One hydraulic cylinder closes all three rollers of a large steady rest. Its housing bolts to the rear of the body. Datum: that joint face, on the piston's axis.

- Piston: 180 mm in diameter, 70 mm long, 285 mm stroke. Its front face stops 98 mm behind the datum. A 70 mm nut and the rod's end stand 22 mm out behind it.
- The housing is drawn over the sealed piston from the rear.
- Flange closing the front: a 220 mm collar 20 mm long, then 180 mm in diameter. Its last 14 mm, up to the piston's stop, narrow to 160 mm for oil.
- A valve block on top delivers clamping oil 367 mm behind the datum, 58 mm off centre, and opening oil at 250 mm, on centre. Four M10 screws hold it, 299 and 371 mm behind the datum, 90 mm to each side of centre.
- Oil: 20 l/min at 40 bar; 98 bar must be survived.
- Both oil rooms need a gauge point.
- Room: 360 mm wide, 775 mm behind the datum.
- 10 a year.

At 98 bar the oil pulls the housing off the body with 25,447 mm² × 9.8 = 249 kN. Four M24 screws take 62 kN each. Their holes are counterbored 265 mm deep from the rear, so 300 mm screws reach through a 525 mm block.

The bore is 98 + 285 + 70 = 453 mm deep. Behind it a 140 mm recess, 32 mm deep, clears the nut and lets oil in behind the piston. The 40 mm floor sees about 0.75 × 9.8 × (70/40)² = 23 MPa.

The piston's seal has to enter unhurt. A 15° lead-in closes it, and the bore is relieved 2 mm round the front port so that the port's edge can't cut it. A wider end gives the hone run-out.

With no casting pattern at ten a year, I start from a forged C45 block, mill it, bore it and hone it. The oil ways are straight 10.5 mm drillings, plugged at every mouth except the two under the valve block. Two of the plugged mouths serve as gauge points.

The model, in FreeCAD:

```python
"""Cylinder. The origin is the brief's datum; X points forward, into the body, and Y up."""

import FreeCAD as App
import Part
from FreeCAD import Vector

X, Y, Z = Vector(1, 0, 0), Vector(0, 1, 0), Vector(0, 0, 1)
SIDES = (1, -1)
PITCH = {6: 1, 8: 1.25, 10: 1.5, 12: 1.75, 16: 2, 20: 2.5, 24: 3, 30: 3.5, 36: 4}
WIDTH = 320
FACE = WIDTH / 2
STROKE = 285
CYL_L, CYL_H, GALLERY_Y, CLAMP_Z = 525, 470, 180, 58
BORE = 180
PISTON_L = 70
FLANGE_L = 98
COLLAR_D = 220
COLLAR_L = 20
NUT_ROOM = (140, 32)
BORE_L = FLANGE_L + STROKE + PISTON_L
VALVE_X = -335
OIL_WAY = 10.5
CLAMP_X = -32
OPEN_X = 85

VALVE = App.Placement(Vector(VALVE_X, CYL_H / 2, 0), App.Rotation(X, -90))


def holes(at, along, d, depth, **more):
    """A row of like holes."""
    return dict(holes=[Vector(*p) for p in at], along=along, d=d, depth=depth, **more)


def tapped(at, along, thread, length, depth=None):
    size, pitch = thread if isinstance(thread, tuple) else (thread, PITCH[thread])
    core = round(size - pitch, 1) if size <= 12 else round(2 * (size - pitch)) / 2
    return holes(at, along, core, depth or length + 4 * pitch, tap=size, tap_depth=length)


def drill(shape, *rows):
    tools = []
    for row in rows:
        along = row["along"]
        steps = [(row["d"], row["depth"]), (row.get("tap"), row.get("tap_depth")), row.get("counterbore", (None, None))]
        for d, depth in steps:
            if d:
                tools += [Part.makeCylinder(d / 2, depth + 1, p + along * depth, -along) for p in row["holes"]]
    return shape.cut(tools).removeSplitter()


PLUG = (12, 1.5)
VALVE_HOLES = [VALVE.multVec(Vector(x, s * 90, 0)) for x in (-36, 36) for s in SIDES]
VALVE_OUTLETS = [VALVE.multVec(p) for p in (Vector(CLAMP_X, -CLAMP_Z, 0), Vector(OPEN_X, 0, 0))]
CYL_HOLES = holes([(-CYL_L, s * 130, t * 125) for s in SIDES for t in SIDES], X, 26, CYL_L, counterbore=(40, 265))
REAR_X, FRONT_X, GAUGE_X, OVERRUN, RAMP = -467, -91, -418, 8, 7.4
CYL_WAYS = [tapped([at], along, PLUG, 14, depth) for at, along, depth in (
    ((REAR_X, CYL_H / 2, CLAMP_Z), -Y, CYL_H / 2 + GALLERY_Y + OVERRUN),  # to the back of the piston
    ((-CYL_L, GALLERY_Y, CLAMP_Z), X, CYL_L + VALVE_X + CLAMP_X + OVERRUN),
    ((-CYL_L, -GALLERY_Y, CLAMP_Z), X, CYL_L + GAUGE_X + OVERRUN),
    ((GAUGE_X, -GALLERY_Y, FACE), -Z, FACE - CLAMP_Z),  # gauge point, clamping
    ((0, GALLERY_Y, 0), -X, OVERRUN - VALVE_X - OPEN_X),
    ((FRONT_X, CYL_H / 2, 0), -Y, (CYL_H - BORE) / 2 + 2),  # to the rod's side
    ((FRONT_X, GALLERY_Y, FACE), -Z, FACE))]  # gauge point, opening
CYL_INLETS = holes(VALVE_OUTLETS, -Y, OIL_WAY, CYL_H / 2 - GALLERY_Y)
CYL_THREADS = [tapped(VALVE_HOLES, -Y, 10, 20), tapped([(x, CYL_H / 2, 0) for x in (-370, -160)], -Y, 16, 28)]  # M16 for eye bolts
CYL_BORE = [(BORE / 2 + wider, x) for wider, x in ((2, -COLLAR_L), (0, -COLLAR_L - RAMP), (0, FRONT_X + 2 * RAMP), (2, FRONT_X + RAMP), (2, FRONT_X - RAMP),
                                                   (0, FRONT_X - 2 * RAMP), (0, RAMP - BORE_L), (1, RAMP - 1 - BORE_L), (1, -BORE_L))]
CYL_INSIDE = [(COLLAR_D / 2, 0), (COLLAR_D / 2, -COLLAR_L), *CYL_BORE,
              (NUT_ROOM[0] / 2, -BORE_L), (NUT_ROOM[0] / 2, -BORE_L - NUT_ROOM[1]), (0, -BORE_L - NUT_ROOM[1])]

cylinder = Part.makeBox(CYL_L, CYL_H, WIDTH, Vector(-CYL_L, -CYL_H / 2, -WIDTH / 2))
points = [Vector(0, 0, 0)] + [Vector(x, r, 0) for r, x in CYL_INSIDE]
profile = Part.Face(Part.makePolygon(points + points[:1]))
inside = profile.revolve(Vector(0, 0, 0), X, 360)
cylinder = cylinder.cut(inside).removeSplitter()
cylinder = drill(cylinder, CYL_HOLES, CYL_INLETS, *CYL_WAYS, *CYL_THREADS)

result = cylinder
Part.show(result)
```
